This part closes the top of a two-blade folding propeller and holds the upper ends of the blade pivots. The pivots are 42 mm apart, each with a 6 mm steel sleeve that ends against this part and a 16 mm slip washer round it. Between them the hub offers a flat block 17 mm wide and 24 mm long at the same height. Threads wait below: M4 on the rotor axis and at both pivots, M3 at 9 mm either side of the axis. Button heads are 7.6 and 5.7 mm across and up to 2.2 mm high, and should not stand proud. At 5,200 rpm each blade pulls outward with 1.2 kN, half of it here, and lifts with 33 N. Four go on each drone, 960 a year, outdoors and in spray.

The two blades pull against each other, so the plate works as a tie between the pivots. It is milled from 6061-T6 flat bar in two set-ups and anodised.

It is 17 mm wide with round ends, 59 mm long in all, which covers the 16 mm washers and matches the hub's block. The thickness is 4.5 mm. Counterbores 2.5 mm deep sink all five heads below the surface and leave 2 mm of metal under them.

The weakest section runs through an M4 hole. It keeps (17 − 4.2) × 2 + (17 − 8) × 2.5 = 48 mm², about 47 after the edge chamfer. With 600 N that is 13 MPa, little for this alloy even with the load coming on at every flight.

The holes are 4.2 and 3.2 mm, close to their screws, so the pivots stay on their centres. A 1 mm chamfer breaks the upper edge.

CAD program (build123d, mm):

```python
"""Hub plate."""

from build123d import *

HINGE_OFFSET = 21
HUB_W = 17
HUB_PLATE = 4.5
HUB_SINK = 2.5
HUB_SCREW_Y = 9
PIVOTS = [(0, HINGE_OFFSET), (0, -HINGE_OFFSET)]
HUB_SCREWS = [(0, HUB_SCREW_Y), (0, -HUB_SCREW_Y)]  # these carry the torque; the screw on the axis only takes the lift


def hub_plan():
    with BuildSketch() as plan:
        SlotCenterToCenter(2 * HINGE_OFFSET, HUB_W, rotation=90)
    return plan.sketch


HUB_PLATE_HOLES = {(4.2, 8): [(0, 0), *PIVOTS], (3.2, 6): HUB_SCREWS}

with BuildPart() as plate:
    extrude(hub_plan(), HUB_PLATE)
    chamfer(plate.faces().sort_by(Axis.Z)[-1].edges(), 1)
    for (d, sink), spots in HUB_PLATE_HOLES.items():
        with Locations(*[(x, y, HUB_PLATE) for x, y in spots]):
            CounterBoreHole(d / 2, sink / 2, HUB_SINK)

result = plate.part
```
